- This piece clamps one edge (bead) of a foam-filled rubber tyre to its wheel. There is one on each side of each wheel.
- Datum: the rim's end face, 120 mm across, with ten M3 threads on a 101 mm circle.
- On that face lies a wheel cover, 4 mm thick and 112 mm across, with clearance holes over the threads.
- The tyre's bead surrounds the cover. It is 5 mm thick when free and must be pinched to 4 against the rim.
- The tyre's side wall leaves a space 123 mm across. Nothing, screw heads included, may stand more than 10 mm out from the datum.
- A hub cap 82 mm across sits in the middle of the cover.
- The wheel's motor gives up to 12 N m, which must not turn the tyre on the rim.
- Wet ice, and sills. 24 a year.

The cover's 4 mm flange already sets the pinch. A flat ring pulled down on it squeezes the 5 mm bead to 4 and then stops on metal, so the screws can be fully tightened without crushing the rubber.

That makes it a plain laser-cut ring of 3 mm aluminium 5052, anodised against the wet. It is 122 mm outside, which reaches 5 mm over the bead beyond the cover and still fits inside the side wall. The bore is 89, clear of the hub cap by 3.5 all round.

Ten holes of 3.4 mm match the cover. They stand 31 mm apart, which keeps the ring from bowing much between screws. With button heads the whole stack stands under 9 mm out.

The motor's 12 N m is 207 N at the bead's 58 mm radius, shared by the two beads. Whether the 1 mm squeeze holds that when wet is to be tested.

The model, in FreeCAD:

```python
"""Bead ring. z = 0 is its face on the wheel cover, 4 mm out from the rim's end face; z points outward."""

import math

import FreeCAD as App
import Part
from FreeCAD import Vector

BEAD_D = 122
BEAD_BORE = 89
BEAD_T = 3
BEAD_PCD, BEAD_SCREWS = 101, 10
CLEAR = {1.6: 1.8, 2: 2.4, 2.5: 2.9, 3: 3.4, 4: 4.5, 5: 5.5, 6: 6.6}

ring = Part.makeCylinder(BEAD_D / 2, BEAD_T)
holes = [Part.makeCylinder(BEAD_BORE / 2, BEAD_T)]
for i in range(BEAD_SCREWS):
    a = 2 * math.pi * i / BEAD_SCREWS
    pos = Vector(BEAD_PCD / 2 * math.cos(a), BEAD_PCD / 2 * math.sin(a), 0)
    holes.append(Part.makeCylinder(CLEAR[3] / 2, BEAD_T, pos))
ring = ring.cut(holes)

result = ring
Part.show(result)
```
